Lower half of a drone's slide-in battery case. Datum in mm: x from the middle, y toward the tail, z up from the ground.
- Bay: half width 14.1, floor ribs at z 14, end wall at y -22.2, open at y 50. The case may stand out to y 54.5.
- Catch: a belly wall, top z 14, front face y 44.8. Behind it the belly is open, 14 wide, for a thumb.
- Lid: closes at z 24.4, with four clips 6 wide and 7.5 long at y -14.5 and 42.3, let into the case's sides from outside. Hooks 3 wide point inward and catch 5 below the rim. The lid's end block closes the case's tail with a wall from y 53.05 to 54.3, open below z 17.6 over 18 of width, so that a latch can rise.
- Cell 25.5 x 42 x 8, centred at y 16.1, on 0.8 tape.
- Charging board 21 x 14.8 x 0.8: front y -21, underside z 16.8. Sockets face the bay's end: 6 wide at x -5, 7.5 at x 5. It gets warm.
- Plugs push the board toward the cell.
- Released by thumb; 300,000 a year.

The latch should cost nothing extra, so it is a tongue of the floor. ABS is springy enough for that and injection moulds the whole tray. Two slits free a tongue 17 mm wide and 1.2 thick from y 33 aft. Its 1 mm barb drops in front of the belly wall with 0.4 mm of play. Lifting the tongue 6.2° raises the barb 11.4 x tan 6.2° = 1.2 mm, enough to free it. The tape holds the cell just clear of the rising tongue. A ribbed grip with a lip stands below for the thumb. The release force has to be tested.

The sides are 1 mm thick and leave 0.2 mm to the bay. A bevel under the nose leads the case in.

The board lies on two ledges between four guides, and a bulkhead behind it takes the plugs' push and shields the cell. Slots under the board let heat out. Recessed bars in the sides catch the lid's hooks.

The model, in build123d:

```python
"""Battery tray."""

import math
from build123d import *

WALL = 0.9
SKIN = 1.0
STOUT = 1.1
DRAFT = 1.0
SLIM = 0.6
TAIL_Y = 50
BAY_Y = -22.2
GRIP_W = 7
GRIP_Y = 45.7
SLOT_W = 1.6
SLOT_PITCH = 2.8
PACK_W, PACK_Z, PACK_PLAY = 13.9, (14.1, 25.3), 0.1
BLOCK_L = 4
GRIP_Z = 9.7
GRIP_LIP = 1
BLOCK_WALL = 1.25                                       # the end block's wall at its root: both its faces have draft
PACK_NOSE = (1.7, 1)
CHARGER, CHARGER_Y, CHARGER_Z = (21, 14.8, 0.8), -21, 16.8                      # charging board: size, front edge, underside
BULKHEAD_Z = 20.6
SOCKET_X = -5
USB_X = 5
LATCH_Y = 33
LATCH_W = 8.5
LATCH_T = 1.2
LATCH_SLIT = 1
BARB_H, BARB_L, BARB_PLAY = 1, 3.5, 0.4                 # a thumb frees it with about 4 N
CLIP_Y = (-14.5, 42.3)
CLIP_W = 6
HOOK_W = 3
BAR_H = 5
PLUG = (6, 4, 4)


def tan(degrees):
    return math.tan(math.radians(degrees))


SIDE = Plane.YZ


def contour(corners, inset=0.0):
    """A closed outline through corners (x, y) or (x, y, radius), moved inward by inset."""
    if sum(a[0] * b[1] - b[0] * a[1] for a, b in zip(corners, corners[1:] + corners[:1])) < 0:
        corners = corners[::-1]
    spots, runs = [Vector(c[0], c[1]) for c in corners], []
    for i, corner in enumerate(corners):
        u, v = (spots[i] - spots[i - 1]).normalized(), (spots[(i + 1) % len(spots)] - spots[i]).normalized()
        half = math.tan(math.atan2(u.cross(v).Z, u.dot(v)) / 2)
        tip = spots[i] + (Vector(-u.Y, u.X) - u * half) * inset
        reach = max(corner[2] - math.copysign(1, half) * inset, 0.1) * abs(half) if len(corner) > 2 else 0
        runs.append((tip - u * reach, u, tip + v * reach, reach))
    edges = []
    for (start, way, end, reach), following in zip(runs, runs[1:] + runs[:1]):
        if reach:
            edges.append(Edge.make_tangent_arc(start, way, end))
        edges.append(Edge.make_line(end, following[0]))
    return Wire(edges)


def prism(corners, z0, z1, draft=0.0, inset=0.0, at=Plane.XY):
    """The outline extruded from z0 to z1, narrowing on the way by the draft."""
    ends = [(z0, inset), (z1, inset + abs(z1 - z0) * tan(draft))]
    return Solid.make_loft([contour(corners, shrink).moved(at.location * Pos(0, 0, z)) for z, shrink in ends], ruled=True)


def oblong(x0, x1, y0, y1, r=0.0):
    return [(x, y, r) if r else (x, y) for x, y in ((x0, y0), (x1, y0), (x1, y1), (x0, y1))]


def centred(w, h, r=0.0, x=0.0, y=0.0):
    return oblong(x - w / 2, x + w / 2, y - h / 2, y + h / 2, r)


def whole(half):
    """A symmetric outline from its right half."""
    return half + [(-c[0], *c[1:]) for c in half[::-1] if c[0]]


def pair(*solids):
    """Features of the right side, with their twins on the left."""
    return [*solids, *(s.mirror(Plane.YZ) for s in solids)]


PACK_FRONT, BLOCK_Y, LID_Z = BAY_Y + 0.05, TAIL_Y + 0.3, PACK_Z[1] - WALL
PACK_END, PACK_FLOOR, BAR_X = BLOCK_Y + BLOCK_L, PACK_Z[0] + WALL, PACK_W - STOUT - PACK_PLAY
CHARGER_END, CHARGER_TOP = CHARGER_Y + CHARGER[1], CHARGER_Z + CHARGER[2]


def nose_bevel(z, run, rise):
    """All that lies outside a lead-in on the pack's nose, which starts at the height z and rises or falls toward the front."""
    return prism([(PACK_FRONT + 3 * run, z - 2 * rise), (PACK_FRONT - run, z + 2 * rise), (PACK_FRONT - run, z - 2 * rise)], -20, 20, at=SIDE)


def tray_room(inset, end):
    room = prism(whole([(PACK_W, PACK_FRONT, 1.5), (PACK_W, end)]), LID_Z, PACK_Z[0] + min(inset, WALL), SLIM, inset)
    return room.cut(nose_bevel(PACK_Z[0] + 1.15 * inset, *PACK_NOSE))


def socket_notches():
    return [prism(centred(w, 4, 0, x, PACK_FRONT), CHARGER_Z + CHARGER[2] - 0.2, LID_Z + 1, -DRAFT) for x, w in ((SOCKET_X, PLUG[0] + 0.4), (USB_X, 8))]


def clip_recesses(y):
    """In both sides of the tray: room for a clip of the lid, and the window that its hook enters."""
    return pair(prism(oblong(BAR_X, PACK_W + 1, y - CLIP_W / 2 - 0.2, y + CLIP_W / 2 + 0.2), LID_Z, PACK_Z[0] - 1, -SLIM),
                prism(oblong(BAR_X - STOUT - 0.4, BAR_X + 0.5, y - HOOK_W / 2 - 0.3, y + HOOK_W / 2 + 0.3), LID_Z - BAR_H, PACK_Z[0] - 1, -SLIM))


bottom, end = PACK_Z[0], PACK_END - BLOCK_WALL
catch = GRIP_Y - WALL - BARB_PLAY
with BuildPart() as tray:
    add(tray_room(0, end))
    add(tray_room(SKIN, end + 5), mode=Mode.SUBTRACT)
    # Bars for the lid's four hooks
    for y in CLIP_Y:
        add(pair(prism(oblong(BAR_X - STOUT, PACK_W - 0.5, y - CLIP_W / 2 - 1.3, y + CLIP_W / 2 + 1.3), LID_Z, bottom + 0.5, -SLIM)))
        add(clip_recesses(y), mode=Mode.SUBTRACT)
    # Latch: a tongue of the floor, with its barb and the ribbed thumb grip, whose lip a finger hooks
    add(pair(prism(oblong(LATCH_W, LATCH_W + LATCH_SLIT, LATCH_Y, PACK_END), bottom - 1, PACK_FLOOR + 1)), mode=Mode.SUBTRACT)
    grip = oblong(0.5 - GRIP_W, GRIP_W - 0.5, GRIP_Y + 0.3, PACK_END)
    add([prism([(catch - BARB_L, bottom), (catch - 0.5, bottom - BARB_H), (catch, bottom - BARB_H), (catch, bottom)], 1.5 - GRIP_W, GRIP_W - 1.5, at=SIDE),
         prism(oblong(-LATCH_W, LATCH_W, LATCH_Y - 3, GRIP_Y + 1), bottom, bottom + LATCH_T), prism(grip, bottom, PACK_FLOOR), prism(grip, bottom, GRIP_Z, 2),
         *(prism(centred(9, 0.7, 0, 0, GRIP_Y + 1.6 + 1.4 * k), GRIP_Z, GRIP_Z - 0.3) for k in range(4)),
         prism(centred(11, STOUT, 0.4, 0, PACK_END - 0.8), GRIP_Z, GRIP_Z - GRIP_LIP, 2)])
    add(prism(grip, PACK_FLOOR, GRIP_Z + WALL, 2, WALL), mode=Mode.SUBTRACT)
    # Cooling slots under the charger
    with BuildSketch(Plane.XY.offset(bottom)):
        with Locations((USB_X, CHARGER_Y + CHARGER[1] / 2)):
            with GridLocations(SLOT_PITCH, 0, 4, 1):
                SlotOverall(8, SLOT_W, rotation=90)
    extrude(amount=WALL, mode=Mode.SUBTRACT)
    # The charging board lies on two ledges and between four guides; the bulkhead takes the push of both plugs, and keeps it from the cell
    root, stop, side = PACK_FLOOR - 0.2, CHARGER_END + PACK_PLAY, CHARGER[0] / 2 + PACK_PLAY
    add([prism(centred(CHARGER[0] - 3, WALL, 0, 0, CHARGER_Y + 1.8), CHARGER_Z, root), prism(centred(CHARGER[0] - 3, 2 * WALL, 0, 0, stop - 0.1), CHARGER_Z, root),
         prism(oblong(0.5 - PACK_W, PACK_W - 0.5, stop, stop + SKIN), BULKHEAD_Z, root, -SLIM),
         *pair(*(prism(oblong(side, PACK_W - 0.5, y0, y1), CHARGER_TOP, root, -SLIM)
                 for y0, y1 in ((CHARGER_Y - 0.5, CHARGER_Y + 2.6), (stop - 1.2, stop + 0.5))))])
    add(socket_notches(), mode=Mode.SUBTRACT)

result = tray.part
```
